- Covers a PCIe card's heat sink, carries two fans and serves as the handle for lifting the 0.52 kg card.
- Datum: midway between the fan axes, on the board's front face.
- Motors: axes at x = ±42.5; three feet at radius 22.5, resting at z = 20.5, one pointing to the middle. Leads 1.8 mm thick meet at the middle.
- Impellers: 74.8 mm across, 3,000 rpm.
- Inlet rings: 79.8 mm across with an 80.6 mm bead, seated at z = 33.5.
- Sink: fins to z = 18, dipping to 15 under the motor feet. A smooth fold covers their top edges from x = −1.5 to +5. Ears with outer faces at y = ±46.8, tops at z = 13, tapped M2 at x = −69, −3.3 and +67, z = 9.9.
- Bracket: inner face at x = −87, with air vents.
- Power socket: mouth at x = +82.7, y = +35.7, top at z = 11.4, facing away from the bracket. Its plug goes in through the shroud's far end.
- Board edges: y = +49.15 and −49.25.
- V-0; air up to 55 °C.
- 10,000 a year.

One moulding can be cover, fan frames and air duct at once, and 10,000 a year carries the tool. I choose PC-ABS V0 with 2 mm walls and 1° of draft.

Each fan well has a radius of 38.7 to 38.9 mm, which leaves 1.3 to 1.5 mm at the blade tips. Its floor is a spider with three 9 mm arms, which cover about a sixth of the opening. The screw bosses go down to z = 16, into the fins' dips, to give thread-forming screws 4 mm of plastic.

Ribs land on the first and last ears and set the height before the side screws go in. Those screws sit in 0.8 mm recesses, so their heads stay flush; slides in the mould form the holes. Six sloped catches hold each ring, with a groove under each for the steel that shapes it. Hooked ducts keep the leads away from the blades. The bracket end is open towards the vents.

The model, in FreeCAD:

```python
"""Shroud."""

import math

import FreeCAD as App
import Part
from FreeCAD import Vector

LEAD_D = 1.8
SHROUD_X, SHROUD_L, SHROUD_W, WALL, DRAFT = 86, 173.6, 98, 2, 1
RIM_Z, WEB_Z, CORNER_R = 2.2, 24, 7.5
FAN_PITCH, BULGE_R, BULGE_Z, FLARE_R = 85, 41.3, 35, 4
WELL_R, WELL_Z, SEAT_Z = 38.9, 18.5, 33.5
GROOVES, GROOVE_PITCH, GROOVE_W, GROOVE_DEEP = 25, 3.25, 1, 0.4
SPIDER_R, ARM_W, BOSS_D, BOSS_Z, PILOT = 16.5, 9, 4.6, 16, 1.7
SIDE_SCREW_XS, SIDE_SCREW_Z, RECESS_D, RECESS_DEEP, SIDE_HOLE = (17, 82.7, 153), 9.9, 5.7, 0.8, 2.4
WALL_Y = SHROUD_W / 2 - WALL - (SIDE_SCREW_Z - RIM_Z) * math.tan(math.radians(DRAFT))  # inner face, at the screws
RIB_T = 1.2
RIB_Y = 45.5
RIB_TOP = 20.3
DUCT_L, DUCT_Y, DUCT_W, DUCT_T, HOOK_XS = 48, 6, 3, 0.9, (8, 14, 20)
DUCT_Z = WELL_Z + DUCT_T + LEAD_D
CLIPS, CLIP_Z = [(0, 14, 10, BULGE_Z), (3, 41, 8, WEB_Z)], 19  # x, y, length and the face that each hangs behind
RING_R = 39.9
RING_T = 2
BEAD, BEAD_Z, RING_PLAY, PRELOAD, CATCH_W, CATCHES = 0.4, 0.6, 0.1, 0.1, 6, range(30, 360, 60)
FAN_Z = WELL_Z + WALL
FANS = [(SHROUD_X - FAN_PITCH / 2, 0), (SHROUD_X + FAN_PITCH / 2, 180)]
FOOT_R = 22.5
BASE_Z = 4.8
BASE_T = 1.2
BASE_R = 1
EAR_W = 8
EAR_H = 6
FIN_Z = BASE_Z + BASE_T
ARMS = range(0, 360, 120)
ORIGIN, X_AXIS, Z_AXIS = Vector(0, 0, 0), Vector(1, 0, 0), Vector(0, 0, 1)


def at_fans(tool):
    """The same shape at both fans, each turned as its fan is."""
    return Part.makeCompound(
        [tool.rotated(ORIGIN, Z_AXIS, turn).translated(Vector(x - SHROUD_X, 0, 0)) for x, turn in FANS]
    )


def around(tool, angles):
    """The same shape at each of the angles round the Z axis."""
    return Part.makeCompound([tool.rotated(ORIGIN, Z_AXIS, angle) for angle in angles])


def box_on(x, y, z, length, width, height):
    """A box that stands centred on a point."""
    return Part.makeBox(length, width, height, Vector(x - length / 2, y - width / 2, z))


def drafted_block(length, width, start, end, draft=DRAFT):
    """A block round the Z axis, of full size at height start, which narrows up or down to height end."""
    inset = abs(end - start) * math.tan(math.radians(draft))
    (low, x1, y1), (high, x2, y2) = sorted(
        [(start, length / 2, width / 2), (end, length / 2 - inset, width / 2 - inset)]
    )
    wedge = Part.makeWedge(-x1, low, -y1, -y2, -x2, x1, high, y1, y2, x2)
    return wedge.rotated(ORIGIN, X_AXIS, 90)


def revolved(section):
    """The solid that a closed section of (radius, z) points sweeps round the Z axis."""
    points = [Vector(r, 0, z) for r, z in section]
    return Part.Face(Part.makePolygon(points + points[:1])).revolve(ORIGIN, Z_AXIS, 360)


def channel(length, width, top, radius):
    """A drafted block from the shroud's rim up to top, with its long top edges rounded."""
    block = drafted_block(length, width, RIM_Z, top)
    edges = [e for e in block.Edges if e.CenterOfMass.z > top - 0.01 and abs(e.CenterOfMass.x) < 0.01]
    return block.makeFillet(radius, edges)


def shroud_body():
    """The shroud's outside: the channel, and the grooved bulge round both fans."""
    height = BULGE_Z - WELL_Z
    bottom_r = BULGE_R + height * math.tan(math.radians(1.5))
    end = Part.makeCone(bottom_r, BULGE_R, height, Vector(0, 0, WELL_Z), Z_AXIS, 180).rotated(ORIGIN, Z_AXIS, 90)
    section = [(-bottom_r, WELL_Z), (bottom_r, WELL_Z), (BULGE_R, BULGE_Z), (-BULGE_R, BULGE_Z), (-bottom_r, WELL_Z)]
    middle = Part.Face(Part.makePolygon([Vector(-FAN_PITCH / 2, y, z) for y, z in section]))
    bulge = middle.extrude(Vector(FAN_PITCH, 0, 0)).fuse(at_fans(end)).removeSplitter()

    reach = BULGE_R + 1
    foot = App.BoundBox(
        -FAN_PITCH / 2 - reach, -reach, WEB_Z - 0.5, FAN_PITCH / 2 + reach, reach, WEB_Z + 0.5
    )
    body = channel(SHROUD_L + 10, SHROUD_W, WEB_Z, CORNER_R).fuse(bulge).removeSplitter()
    body = body.makeFillet(FLARE_R, [e for e in body.Edges if foot.isInside(e.BoundBox)])
    body = body.common(drafted_block(SHROUD_L, SHROUD_W + 10, RIM_Z, RIM_Z + BULGE_Z))

    grooves = []
    for k in range(GROOVES):
        y = (k - (GROOVES - 1) / 2) * GROOVE_PITCH
        section = [(y, -GROOVE_DEEP), (y + GROOVE_W / 2, 0), (y - GROOVE_W / 2, 0), (y, -GROOVE_DEEP)]
        face = Part.Face(Part.makePolygon([Vector(-FAN_PITCH / 2, py, BULGE_Z + pz) for py, pz in section]))
        grooves.append(face.extrude(Vector(FAN_PITCH, 0, 0)))
    grooves = Part.makeCompound(grooves).cut(at_fans(Part.makeCylinder(BULGE_R + 0.1, BULGE_Z)))
    return body.cut(grooves)


def fan_well():
    """The room for one fan and its ring, open to the front. The ring's bead snaps under six catches."""
    seat, floor = RING_R + BEAD + RING_PLAY, WELL_R - (SEAT_Z - FAN_Z) * math.tan(math.radians(DRAFT))
    well = revolved([(0, FAN_Z), (floor, FAN_Z), (WELL_R, SEAT_Z), (seat, SEAT_Z), (seat, BULGE_Z), (0, BULGE_Z)])
    catch = Part.makeBox(1, CATCH_W - 1, RING_T, Vector(RING_R, -(CATCH_W - 1) / 2, SEAT_Z))
    return well.cut(around(catch, CATCHES))


def catch_grooves():
    """A groove under each catch, for the steel that forms it. The catch's sloped underside presses the ring onto its seat, and lets it be pried out."""
    outer, inner, under = BULGE_R - 0.2, RING_R + BEAD + RING_PLAY + 0.3, SEAT_Z + BEAD_Z - PRELOAD
    groove = drafted_block(CATCH_W, CATCH_W, WELL_Z, BULGE_Z).translated(Vector(WELL_R + 1, 0, 0))
    section = revolved(
        [(0, WELL_Z), (outer, WELL_Z), (outer - 0.1, WEB_Z - WALL), (inner, WEB_Z - WALL), (inner - 0.3, under), (RING_R + BEAD, under),
         (RING_R - BEAD, under + 2 * BEAD), (0, under + 2 * BEAD)]
    )
    return around(groove, CATCHES).common(section)


def lead_way():
    """The room in the ducts, open to the back, which carry each fan's lead beside an arm to the middle; and the windows over the hooks that keep it in."""
    hooks = [(side * x, DUCT_Y + (-1) ** k * DUCT_W / 4) for side in (1, -1) for k, x in enumerate(HOOK_XS)]
    windows = Part.makeCompound(
        [box_on(x, y, WELL_Z + DUCT_T, DUCT_W, DUCT_W / 2, LEAD_D + DUCT_T) for x, y in hooks]
    )
    height = DUCT_Z - WELL_Z
    room = (
        box_on(0, DUCT_Y, WELL_Z, DUCT_L, DUCT_W, height)
        .fuse(Part.makeBox(7, 5, height, Vector(-3.5, DUCT_Y, WELL_Z)))
        .cut(Part.makeCompound([box_on(x, y, WELL_Z, DUCT_W, DUCT_W / 2, height) for x, y in hooks]))
    )
    return room, windows


def pocket_outline(z):
    """The outline, at height z, of the pocket between the wells."""
    inset = (z - (WEB_Z - WALL)) * math.tan(math.radians(DRAFT))
    radius, y, corner_r = WELL_R + WALL - 0.2 + inset, BULGE_R - WALL + 0.3 - inset, 0.7 - inset
    neck = FAN_PITCH / 2 - radius

    # each corner's arc touches the straight side and the arc round the fan
    corner_y = y - corner_r
    corner_x = FAN_PITCH / 2 - math.sqrt((radius + corner_r) ** 2 - corner_y**2)
    corner = Vector(corner_x, corner_y, 0)
    to_fan = (Vector(FAN_PITCH / 2, 0, 0) - corner).normalize()
    touch = corner + to_fan * corner_r
    tip = corner + (to_fan + Vector(0, 1, 0)).normalize() * corner_r

    edges = []
    for side in (1, -1):
        points = [(-corner_x, y), (corner_x, y), (tip.x, tip.y), (touch.x, touch.y),
                  (neck, 0), (touch.x, -touch.y), (tip.x, -tip.y), (corner_x, -y)]
        p = [Vector(side * px, side * py, z) for px, py in points]
        edges += [
            Part.LineSegment(p[0], p[1]).toShape(),
            Part.Arc(p[1], p[2], p[3]).toShape(),
            Part.Arc(p[3], p[4], p[5]).toShape(),
            Part.Arc(p[5], p[6], p[7]).toShape(),
        ]
    return Part.Wire(edges)


def hollow():
    """The hollow, which leaves a lip at the far end, and the walls of the wells."""
    room = channel(SHROUD_L, SHROUD_W - 2 * WALL, WEB_Z - WALL, CORNER_R - WALL).translated(Vector(-WALL, 0, 0))
    room = room.fuse(channel(SHROUD_L + 10, SHROUD_W - 2 * WALL, WELL_Z, 3))
    radius, height = WELL_R + WALL - 0.3, WEB_Z - WELL_Z
    well_wall = Part.makeCone(
        radius, radius + height * math.tan(math.radians(DRAFT)), height, Vector(0, 0, WELL_Z)
    )
    room = room.cut(at_fans(well_wall))

    # the pocket between the wells
    bottom = WEB_Z - WALL
    pocket = Part.makeLoft([pocket_outline(bottom), pocket_outline(bottom + BULGE_Z - WEB_Z)], True, True)
    room = room.fuse(pocket)

    # a lead-in for the sink's ears
    return room.fuse(drafted_block(SHROUD_L - 16, SHROUD_W - 2 * WALL + 1, RIM_Z, RIM_Z + 1.5, 25)).removeSplitter()


shroud = shroud_body().cut(hollow())

# walls behind the catches that lie between the fans
catch_wall = drafted_block(2.4, CATCH_W + 2.4, BULGE_Z - WALL, WELL_Z).translated(Vector(WELL_R + WALL, 0, 0))
catch_walls = around(catch_wall, (-CATCHES[0], CATCHES[0]))
shroud = shroud.fuse(at_fans(catch_walls)).cut(at_fans(fan_well()))

# windows, which leave a spider of three arms
arm = Part.makeBox(WELL_R - SPIDER_R / 2, ARM_W, WALL, Vector(SPIDER_R / 2, -ARM_W / 2, WELL_Z))
spider_windows = (
    Part.makeCylinder(WELL_R - 0.3, WALL, Vector(0, 0, WELL_Z))
    .cut(Part.makeCylinder(SPIDER_R, WALL, Vector(0, 0, WELL_Z)))
    .cut(around(arm, ARMS))
)
shroud = shroud.cut(at_fans(spider_windows)).cut(at_fans(catch_grooves()))

ducts = Part.makeCompound(
    [
        box_on(side * (DUCT_L + 7) / 4, DUCT_Y, WELL_Z, (DUCT_L - 7) / 2, DUCT_W + 2, DUCT_Z + DUCT_T - WELL_Z)
        for side in (1, -1)
    ]
)
shroud = shroud.fuse(ducts)
for tool in lead_way():
    shroud = shroud.cut(tool)

for x, y, length, face in CLIPS:  # slotted ribs that pinch both leads, over the fins' smooth fold
    top = face - WALL + 0.2
    rib = drafted_block(length, RIB_T, top, CLIP_Z, 0.5).translated(Vector(x, y, 0))
    slot = box_on(x, y, CLIP_Z, 2 * LEAD_D - 0.1, RIB_T, WEB_Z - WALL - CLIP_Z)
    shroud = shroud.fuse(rib).cut(slot)

first, _, last = SIDE_SCREW_XS
for xs, foot in (((first, last), FIN_Z + BASE_R + EAR_H), ([first + side * (EAR_W + RIB_T + 0.2) / 2 for side in (1, -1)], SIDE_SCREW_Z)):  # ribs that land on the ears, and flank the first pair
    rib = drafted_block(RIB_T, 2, RIB_TOP, foot, 0.5)
    ribs = [rib.translated(Vector(x - SHROUD_X, side * (RIB_Y + 1), 0)) for x in xs for side in (1, -1)]
    shroud = shroud.fuse(Part.makeCompound(ribs))

foot = Vector(FOOT_R, 0, BOSS_Z)
bosses = around(Part.makeCylinder(BOSS_D / 2, WELL_Z - BOSS_Z, foot), ARMS)
pilots = around(Part.makeCylinder(PILOT / 2, FAN_Z - BOSS_Z, foot), ARMS)
shroud = shroud.fuse(at_fans(bosses)).cut(at_fans(pilots))

for side in (1, -1):
    outward = Vector(0, side, 0)
    for x in SIDE_SCREW_XS:
        outside = Vector(x - SHROUD_X, side * (WALL_Y + WALL), SIDE_SCREW_Z)
        hole = Part.makeCylinder(SIDE_HOLE / 2, WALL + 1, outside - outward * (WALL + 1), outward)
        recess = Part.makeCylinder(RECESS_D / 2, RECESS_DEEP + 1, outside - outward * RECESS_DEEP, outward)
        shroud = shroud.cut(hole).cut(recess)

result = shroud.removeSplitter()
Part.show(result)
```
